The sliding seal of a dry air piston is yours. The cylinder is hard-anodised aluminium, polished, 80 mm in bore. No oil may reach the air.

The piston has no pin. It rocks with its rod by up to 4.1 degrees each way, and the seal has to keep contact all round. Stroke is 20 mm at 1,400 rpm; pressure above the piston reaches 0.8 MPa.

Take the rod's flat seat as datum. It is 76 mm across, with a 59.6 mm spigot in the middle, 1.0 mm high. A metal cap, also 76 mm across, is screwed down hard on that spigot and should grip the seal between the two flats. The cap is 6 mm thick with a 1 mm chamfer at its lower edge, and the seal may not stand above it. Two per machine, so 6,000 a year.

Running dry at a mean 0.93 m/s calls for PTFE. Plain PTFE wears fast, so it is filled with 25% carbon and graphite.

The shape is a shallow cup, open toward the pressure, which presses the lip outward. The floor is 1.1 mm thick with a 60 mm hole for the spigot. The cap stops at 1.0 mm, so the floor is squeezed by 0.1 mm and no more.

The lip is 1.1 mm thick and rises to 4.5 mm, below the cap's top. Free, it measures 80.4 mm across, so it springs against the bore by 0.2 mm all round. At 4.1 degrees of tilt the piston needs 40 x (1/cos 4.1° - 1) = 0.1 mm more reach on the long axis, and the spring covers that. A gap of about 1 mm between lip and cap lets the air in behind the lip.

It is turned from tube, which needs no mould.

The part in FreeCAD (millimetres):

```python
"""Cup. 
Turned from sintered tube, not warm-formed"""

import FreeCAD as App
import Part
from FreeCAD import Vector

BORE = 80
CUP_T = 1.1
CUP_ID = 60

CUP_R = BORE / 2 + 0.2  # the lip springs against the bore and follows it as the rod tilts
CUP_OUT = [(CUP_R - 2, 0), (CUP_R, 2), (CUP_R, 4.5)]
CUP_IN = [
    (CUP_R - CUP_T, 4.5),
    (CUP_R - CUP_T, 2.4),
    (CUP_R - 2.4, CUP_T),
    (CUP_ID / 2, CUP_T),
    (CUP_ID / 2, 0),
]
points = [Vector(r, 0, z) for r, z in CUP_OUT + CUP_IN]

profile = Part.Face(Part.makePolygon(points + points[:1]))
result = profile.revolve(Vector(0, 0, 0), Vector(0, 0, 1), 360)
Part.show(result)
```
